One of these ribs closes each end of a battery bay in a robot's chassis, so 1,200 are needed a year, for dry indoor use. It stands on the floor plate between two side walls 214 mm apart, to which it ties the floor; a lift beside one of them presses the floor down with up to 3.4 kN, shared between two points 31 mm each side of the rib's middle. A steel strap that holds down the battery and carries circuit boards lies across the bay 134 mm above the floor, fixed 68 mm each side of the middle and 13.5 mm outside the rib's battery face; one edge of the strap is folded down to 110 mm at 81 to 83 mm from the middle, on the left at one end of the bay and on the right at the other, and a motor cable crosses the rib 106 mm up.

Two jobs set the shape: a deep web for the lift's load, and a shelf for the strap. Both come from one 2 mm S355 blank, laser cut and bent once.

Up to 98 mm the web fills the full 214 mm between the walls. Half the load, 1.7 kN, acts 76 mm from a wall and gives 129 N m; a section modulus of 2 x 98² / 6 = 3,200 mm³ keeps that to 40 MPa.

Above 98 mm the rib narrows to 156 mm, so the strap's folded edge passes with 3 mm to spare. Both shoulders are cut alike, and one part serves both ends of the bay.

The top flange is 22 mm deep, with two holes for M5 rivet bushes, since 2 mm sheet is too thin for threads. The lower corners are cut off by 5 mm to clear the walls' welds. Two pairs of small holes take cable ties.

The model, in CadQuery:

```python
"""Cross rib. One stands at each end of the battery: it ties the walls, clear of their welds, and its flange carries the strap."""

import cadquery as cq

SPIGOT = {4: 6.7, 5: 7.9, 6: 9.5}  # a rivet bush's serrated spigot, and its drilled hole
S355_BEND = 2  # inside radius over thickness
FLOOR_Z = 25
FLOOR_T = 5
FLOOR_TOP = FLOOR_Z + FLOOR_T
WALL_X = 107
RIB_W, RIB_FOOT, RIB_FLANGE, RIB_ROOT = 156, 98, 22, 10
THIN = 2  # straps and brackets
RIB_TIE_X = 22
RIB_TIE_Z = 136
BATTERY_L = 210
RIB_Y = BATTERY_L / 2 + 2.5  # from the pack's middle, as are the strap's sizes
STRAP_H = 134
STRAP_HOLES = (68, 121)
SIDES = (-1, 1)

inside = S355_BEND * THIN
outside = inside + THIN

# The bent sheet, wall and flange
sheet = (
    cq.Workplane("YZ")
    .moveTo(RIB_FLANGE, STRAP_H)
    .lineTo(outside, STRAP_H)
    .tangentArcPoint((-outside, -outside))
    .lineTo(0, 0)
    .lineTo(THIN, 0)
    .lineTo(THIN, STRAP_H - outside)
    .tangentArcPoint((inside, inside))
    .lineTo(RIB_FLANGE, STRAP_H - THIN)
    .close()
    .extrude(WALL_X, both=True)
)

# Its outline from the front, drawn as the right half
front = (
    cq.Workplane("XZ")
    .moveTo(0, 0)
    .lineTo(WALL_X - 5, 0)
    .lineTo(WALL_X, 5)
    .lineTo(WALL_X, RIB_FOOT)
    .lineTo(RIB_W / 2 + RIB_ROOT, RIB_FOOT)
    .tangentArcPoint((-RIB_ROOT, RIB_ROOT))
    .lineTo(RIB_W / 2, STRAP_H)
    .lineTo(0, STRAP_H)
    .mirrorY()
    .extrude(-RIB_FLANGE)
)

strap_holes = (
    cq.Workplane("XY", origin=(0, 0, STRAP_H))
    .pushPoints([(side * STRAP_HOLES[0], STRAP_HOLES[1] - RIB_Y) for side in SIDES])
    .circle(SPIGOT[5] / 2)
    .extrude(12, both=True)
)

tie_holes = (
    cq.Workplane("XZ", origin=(0, 0, RIB_TIE_Z - FLOOR_TOP))
    .rarray(2 * RIB_TIE_X, 2 * 4.5, 2, 2)
    .circle(4.5 / 2)
    .extrude(12, both=True)
)

result = sheet.intersect(front).cut(strap_holes).cut(tie_holes)
```
